The collet closer of an indexing head pushes from a rod that stands still onto a bar that turns with the spindle. Between them sits a needle thrust bearing. This part joins the bar to that bearing and to the rod's pulling screw.

Distances run forward from the bearing's front face:
- Bearing: 5 mm bore, 15 mm outside; it pushes with up to 3,950 N.
- Pulling screw: fixed in the rod, with a 5 mm shoulder that ends at 4 mm and a head 9 mm across that ends at 8 mm. It pulls with up to 740 N and is tightened from the front, before the bar is fitted.
- Bar: 16 mm across, shoulder at 25 mm, with an M12 stud 14 mm long pointing rearward.
- All of it moves inside the spindle's 17 mm bore.
- Rod and bar may lie slightly out of line, and the loaded bar must still turn freely.
- 300 a year.

Push and pull use different faces here. The bearing pushes on the rear end, while the screw's head pulls on the inside of the same floor. The floor is 3.9 mm thick under a 4 mm shoulder, so 0.1 mm of play lets the bar turn. Its 5.3 mm hole lets the cup float sideways on the 5 mm shoulder when rod and bar are out of line.

The cup is turned in C45, 16 mm across, to clear the 17 mm bore. From the front it is one stepped hole: an M12 thread 17 mm deep, then a 10.2 mm chamber. That is the thread's own drill size, and the 9 mm screw head passes through it. With the bar's stud in place, 3 mm remain in front of the head.

The thinnest ring is at the thread, where 3,950 / 88 mm² = 45 MPa. The two spanner flats, 14 mm across, are therefore kept to the last 8 mm, behind the thread. Over the thread they would leave only 1 mm of wall.

The model, in OpenSCAD:

```openscad
// Swivel cup. z = 0 is its front end, at the bar's shoulder; z runs rearward,
// and the bearing's front face is at z = CUP_L.

$fn = 96;

TAP_DEPTH = 17;
BAR_D = 16;
BAR_STUD = 12;
// the cup floats on the shoulder
CUP_L = 25;
CUP_FLOOR = 3.9;
CUP_BORE = 5.3;
FLATS = 14;
FLATS_L = 8;
TAP_D = 10.2;
CHAMFER = 0.3;

// A turned outline as [radius, z] points, with its chamfer.
CUP_OUT = [
    [BAR_D / 2, 0],
    [BAR_D / 2, CUP_L - CHAMFER],
    [BAR_D / 2 - CHAMFER, CUP_L]
];
CUP_IN = [
    [CUP_BORE / 2, CUP_L],
    [CUP_BORE / 2, CUP_L - CUP_FLOOR],
    [TAP_D / 2, CUP_L - CUP_FLOOR],
    [TAP_D / 2, TAP_DEPTH],
    [BAR_STUD / 2, TAP_DEPTH],
    [BAR_STUD / 2, 0]
];

module turned(points) {
    rotate_extrude()
        polygon(points);
}

// Cutters for two flats, centred on that end of the part.
module spanner_flats(across, end, length) {
    for (x = [-across, across])
        translate([x, 0, end])
            cube([across, across, 2 * length], center = true);
}

difference() {
    turned(concat(CUP_OUT, CUP_IN));
    spanner_flats(FLATS, CUP_L, FLATS_L);
}
```
